Oil for a hammer's tilt cylinder has to travel along the boom of a rock breaker in rigid line, one on each side.

Measure along the boom from its foot pin, and up from the boom's axis. The front end faces forward at 2,190 mm along and 202 mm up. The rear end faces straight up at 605 mm along and 326 mm up. Both ends take a heavy-series cutting-ring union to a DN12 hose. Clamps, 30 mm long and bored to suit, hold the line at 725 and 2,060 mm. A second, 25 mm tube runs parallel, 56 mm below.

Working pressure is 200 bar, with reliefs at 230, and flow reaches 100 L/min. Falling stones and hammer vibration are normal. 120 a year.

One bend joins the two ends: a straight run of 1,585 mm between corner points, then a 124 mm riser. I use seamless hydraulic tube in S235, cold bent and painted.

The size is 20 × 3 mm. Its 14 mm bore is a little wider than the DN12 hoses. At 100 L/min the oil runs at 10.8 m/s, which is fast but costs only a few bar over 1.7 m. At 230 bar the hoop stress is 23 × 14 / (2 × 3) = 54 MPa, which leaves plenty for vibration and dents.

The bend radius is 40 mm. It leaves 84 mm of straight tube on the riser for the union, and 65 mm before the first clamp. A 100 mm radius would leave only 24 mm on the riser, too little for the cutting ring and its nut.

CAD program (CadQuery, mm):

```python
"""Tilt tube."""

import cadquery as cq

RISER_V = 270
HAMMER_V = 146
D, WALL, V, RISER, RADIUS = 20, 3, 202, 605, 40
END = 2190  # the ends are staggered, for the spanner

oil_path = (
    cq.Workplane("XY")
    .moveTo(END, V)
    .lineTo(RISER + RADIUS, V)
    .tangentArcPoint((RISER, V + RADIUS), relative=False)
    .lineTo(RISER, RISER_V + V - HAMMER_V)
)

result = (
    cq.Workplane(cq.Plane(origin=(END, V, 0), xDir=(0, 1, 0), normal=(-1, 0, 0)))
    .circle(D / 2)
    .circle(D / 2 - WALL)
    .sweep(oil_path)
)
```
